Air from a robot vacuum's fan leaves through slots in its round rear wall. Behind them goes a part that softens the noise and lets the air through.

Angles are from straight back, radii from the robot's axis, z from the floor.
- Wall: inner radius 152.6 mm.
- Slots: eight rows between z 31.7 and 61.3, reaching up to 34 degrees to each side. In the top three rows they start 11 mm from the middle.
- A sensor window sits in the middle; its flange is 18.5 mm wide, from z 50.5 to 66.5, and must stay free.
- A circuit board behind it reaches out to radius 146.5 at z 54 to 56.
- Filtered, warm air; little back pressure is wanted.
- One for each robot, 100,000 a year.

Open-cell foam lets air pass and absorbs sound, and it bends to the wall. So the part is a flat strip, die-cut from sheet and glued in a curve, without a mould.

- Thickness: 5 mm. Its inner face then lies at radius 147.6, 1.1 mm clear of the circuit board. More foam would quieten better but has no room there.
- Length: 70 degrees, 35 to each side, just past the last slots. Flat, that is about 183 mm at mid-thickness.
- Height: z 29 to 63, which laps the rows by 2.7 mm below and 1.7 above.
- Notch: 9 degrees wide, about 24 mm, from z 49.5 upward. It leaves 1 mm below the window's flange and almost 3 mm at each side for placing by hand.

The notch also bares the innermost 1 mm of the top three rows, a small path for unmuffled air. The fourth row runs right across under the notch, and its top, at z 49.3, is covered by only 0.2 mm of foam. A strip glued 1 mm low bares half the height of that row over 24 mm, so place it high rather than low: there is 1 mm to spare up to the flange.

The part in FreeCAD (millimetres):

```python
"""Exhaust foam. Open-cell foam behind the grille, with a notch for the rear window.

Drawn bent, as glued, about the robot's axis, with z from the floor. It runs from the x axis round to 70 degrees, so straight back lies at 35 degrees here.
"""

import FreeCAD as App
import Part
from FreeCAD import Vector

WALL = 2.2
BODY_R, SKIRT_Z, TOP_Z, LEAN = 155, 24, 76, 0.5  # the grey wall, and the radius that its draft takes off
EYE_H = 12
EYE_Z = 58.5
PANE_LAP = 2
MUFFLER_T, MUFFLER_ARC, MUFFLER_Z0, MUFFLER_Z1 = 5, 70, 29, 63


def skin(z, inset=0):
    """Radius of the grey wall at height z."""
    return BODY_R - inset - LEAN * (z - SKIRT_Z) / (TOP_Z - SKIRT_Z)


def sector(r, z0, z1, start=0, arc=360):
    """Solid sector of a cylinder about z, from the angle start."""
    solid = Part.makeCylinder(r, z1 - z0, Vector(0, 0, z0), Vector(0, 0, 1), arc)
    return solid.rotated(Vector(0, 0, 0), Vector(0, 0, 1), start)


MUFFLER_R = skin((MUFFLER_Z0 + MUFFLER_Z1) / 2, WALL)
MUFFLER_NOTCH = 9, EYE_Z - EYE_H / 2 - PANE_LAP - 1  # degrees wide, and the height of its floor

foam = sector(MUFFLER_R, MUFFLER_Z0, MUFFLER_Z1, arc=MUFFLER_ARC)
foam = foam.cut(sector(MUFFLER_R - MUFFLER_T, MUFFLER_Z0, MUFFLER_Z1))
foam = foam.cut(sector(BODY_R, MUFFLER_NOTCH[1], TOP_Z, start=(MUFFLER_ARC - MUFFLER_NOTCH[0]) / 2, arc=MUFFLER_NOTCH[0]))

result = foam.removeSplitter()
Part.show(result)
```
